A lid is needed over the back of a heat press's heated platen, which runs at 205 °C. It holds a 10 mm insulating mat in place and keeps hands and cloth off the hot edges. The platen's working face is 403 x 602 mm; take its centre as datum. The lid's underside rests 35 mm above that face on eight 12 mm spacers with M6 screws, at 64 mm front and back by 60 mm sideways, and at 128 by 238 mm. Heating moves these screws outward by 0.4 and 1.1 mm. A mounting plate 150 mm square clamps down over the inner four and passes 3.4 kN through them. An M20 cable gland enters 165 mm back and 62 mm to the left, and an M4 earth stud sits at 118 and 72 mm. Build 2,000 a year.

A shallow tray folded from 1 mm DC01 sheet does this without a press tool, save for the last 4 mm of the edge when the press is open. It measures 415 x 618 mm outside, so its skirt stands 5 mm off the platen at front and back and 7 mm at the sides, and doesn't touch the hot metal. The skirt is 32 mm deep and ends 4 mm above the working face; with the press shut, that gap lets cloth through but not a fingertip. A 27 mm skirt would leave the lowest 9 mm of the platen's edge bare at 205 °C, and a fingertip could reach it, 6 mm in under the front skirt. With the press open, nothing closes the gap from below: the last 4 mm of the edge can still be touched, like the working face itself, so the front skirt carries a hot-surface warning sign.

All eight screw holes are 8.5 mm. That gives an M6 screw 1.25 mm each way, enough for the 1.1 mm that the outer ones move, so the sheet doesn't buckle as the platen heats. At the inner four the sheet is only squeezed between plate and spacer: pressing adds 850 N on each 56 mm² ring, about 15 MPa, to the screws' own clamping.

The front and rear skirts run the full width and close the corners over the side skirts, with 0.2 mm seams and 2.5 mm reliefs at the bends. The corners need no welding. The tray is laser cut, folded and powder coated, with a 12 mm circle round the earth stud's hole masked on the underside, because the earth lug needs bare metal. In the model below, the warning sign and the masked circle are only notes.

CAD program (CadQuery, mm):

```python
"""Cover. A folded tray, open downward, with its top on z = 0."""

import cadquery as cq

M4_CLEAR = 4.5
RUN_PITCH = 64
TURN_IN = 60
TURN_OUT = 238
SADDLE_SCREWS, COVER_SCREWS = (RUN_PITCH, TURN_IN), (2 * RUN_PITCH, TURN_OUT)
COVER_X = 415
COVER_Y = 618
COVER_H = 32  # ends 4 mm above the working face; hot-surface warning sign on the front skirt
COVER_T = 1
COVER_HOLE = 8.5
HEAD_GLAND, GLAND_HOLE = (165, 62), 20.5  # M20 gland
COVER_STUD_AT = (118, 72)  # a 12 mm circle round it is masked from the powder underneath
UP = (True, True, False)
SIDES = (-1, 1)


def corners(x, y):
    return [(i * x, j * y) for i in SIDES for j in SIDES]


PLATEN_BOSSES = corners(*SADDLE_SCREWS) + corners(*COVER_SCREWS)
COVER_RELIEF, COVER_SEAM, COVER_SKIRT = 2.5, 0.2, COVER_H - 3  # corner reliefs and seams


def channel(plane, axis, span, length):
    """A sheet folded down along both sides, running along the axis."""
    run = length - 2 * COVER_RELIEF
    profile = cq.Workplane(plane).workplane(offset=-run / 2)
    outer = (
        profile.center(0, -COVER_H / 2)
        .rect(span, COVER_H)
        .extrude(run)
        .edges(f"|{axis} and >Z")
        .fillet(2 * COVER_T)
    )
    inner = (
        profile.center(0, -(COVER_H + COVER_T) / 2)
        .rect(span - 2 * COVER_T, COVER_H - COVER_T)
        .extrude(run)
        .edges(f"|{axis} and >Z")
        .fillet(COVER_T)
    )
    return outer.cut(inner)


cover = channel("XZ", "Y", COVER_X, COVER_Y).union(channel("YZ", "X", COVER_Y, COVER_X))

# front and rear close the corners
rim = cq.Workplane("XY", origin=(0, 0, -COVER_H))
cover = cover.union(
    rim.pushPoints([(s * (COVER_X - COVER_T) / 2, 0) for s in SIDES])
    .box(COVER_T, COVER_Y, COVER_SKIRT, centered=UP)
)
cover = cover.union(
    rim.pushPoints([(0, s * (COVER_Y - COVER_T) / 2) for s in SIDES])
    .box(COVER_X - 2 * (COVER_T + COVER_SEAM), COVER_T, COVER_SKIRT, centered=UP)
)

for points, diameter in (
    (PLATEN_BOSSES, COVER_HOLE),
    ([COVER_STUD_AT], M4_CLEAR),
    ([HEAD_GLAND], GLAND_HOLE),
):
    cover = cover.faces(">Z").workplane(origin=(0, 0, 0)).pushPoints(points).hole(diameter)

result = cover
```
